This part presses a steel band onto an oil filter can and carries the pivot of the lever that tightens it. Take the axis of the open band loop as datum.

- The band's outer face has a radius of 51.1 mm; the band is 25.4 mm wide and 0.6 mm thick. It must be joined to this part near both ends of the contact.
- The lever's pin is 5.8 mm thick, parallel to the datum and 64 mm from it, above the middle of the contact. It needs 0.2 mm of play.
- The lever and its spacers need 25.9 mm between supports along the pin, and sweep to within 55.9 mm of the datum.
- At one end, the band's free end and a 2.5 mm link slide over the back under load.

The pin brings 2.5 kN. On the smallest can, expect up to 20 N m of bending beside the pivot. Oil and damp are normal. We need 50,000 a year.

The part has to be strong under the pivot and weldable at its ends. I use 3 mm 16MnCr5, blanked and formed in a press, with only the middle 30 mm carburised. The ends stay low in carbon for spot welds.

The pad follows the band at 51.1 mm radius over 72°. Two ears rise from the same blank, so no weld carries the pin. They are 14 mm wide, stand 25.9 mm apart inside and have 6 mm holes. Their inside bend radius is 4.5 mm, 1.5 thicknesses.

Reliefs 4 mm wide beside each ear run past the bends, so the steel doesn't tear there. They leave the pad 13.8 mm wide, and 20 N m makes 20,000 / 20.7 = 970 MPa. This is why the middle is hardened.

At the sliding end the back drops 1 mm over the last 6 mm, and its edge is rounded to 1 mm, so link and band ride over it without catching.

The model, in CadQuery:

```python
"""Shoe."""

import math

import cadquery as cq

pivot_hole = 6
band_w = 25.4
band_t = 0.6
loop_r = 50.5
shoe_t, shoe_half, shoe_corner = 3, 36, 2
ear_w, ear_h, ear_r, relief_w = 14, 64, 4.5, 4
relief_depth = 5.8  # the reliefs run half a thickness past the ears' bends
ramp_l, ramp_h, tip_r = 6, 1, 1  # the tip's back is coined to a rounded ramp, over which link and band slide
lever_t = 2
lever_span = 16.2
side_play = 0.15
link_t = 2.5


def polar(length, angle):
    return length * math.cos(math.radians(angle)), length * math.sin(math.radians(angle))


tip_angle = 90 - shoe_half
pad_r = loop_r + band_t
back_r = pad_r + shoe_t
spacer_l = (lever_span - link_t) / 2 - lever_t - side_play
ear_span = lever_span + 2 * (side_play + spacer_l + shoe_t)


def ear_body(grow=0):
    """The shoe's outer (grow = 0) or inner (grow = -shoe_t) face across the ears, as a filled ring."""
    section = (
        cq.Sketch()
        .push([(pad_r - grow + 1.5 * ear_w, 0)])
        .rect(3 * ear_w, ear_span + 2 * grow)
        .reset()
        .vertices()
        .fillet(ear_r + shoe_t + grow)
    )
    return cq.Workplane("XZ").placeSketch(section).revolve(360, (0, 0, 0), (0, 1, 0))


ear_outline = (
    cq.Workplane("XY")
    .moveTo(0, ear_h / 2)
    .slot2D(ear_h + ear_w, ear_w, 90)
    .moveTo(0, ear_h)
    .circle(pivot_hole / 2)
    .extrude(band_w, both=True)
)
ears = ear_body().cut(ear_body(-shoe_t)).intersect(ear_outline)

# The bent strip with its ramp
tip = polar(back_r - ramp_h, tip_angle)
ramp_angle = tip_angle + math.degrees(ramp_l / back_r)
strip = (
    cq.Workplane("XY")
    .moveTo(*polar(pad_r, tip_angle))
    .threePointArc((0, pad_r), polar(pad_r, 180 - tip_angle))
    .lineTo(*polar(back_r, 180 - tip_angle))
    .threePointArc((0, back_r), polar(back_r, ramp_angle))
    .lineTo(*tip)
    .close()
    .extrude(band_w / 2, both=True)
    .edges(cq.selectors.NearestToPointSelector((tip[0], tip[1], 0)))
    .fillet(tip_r)
)

outline = (
    cq.Workplane("XZ")
    .rect(2 * polar(back_r, tip_angle)[0], band_w)
    .extrude(-ear_h)
    .edges("|Y")
    .fillet(shoe_corner)
)
# Reliefs beside the ears, and the room for the ears' bends
reliefs = (
    cq.Workplane("XZ")
    .rarray(ear_w + relief_w, band_w, 2, 2)
    .rect(relief_w, 2 * relief_depth)
    .extrude(-ear_h)
    .edges("|Y")
    .fillet(shoe_t / 2)
)
bend_room = (
    cq.Workplane("XZ")
    .pushPoints([(0, -ear_span / 2), (0, ear_span / 2)])
    .rect(ear_w, 2 * (shoe_t + ear_r))
    .extrude(-ear_h)
)

shoe = strip.intersect(outline.cut(reliefs).cut(bend_room)).union(ears)

result = shoe
```
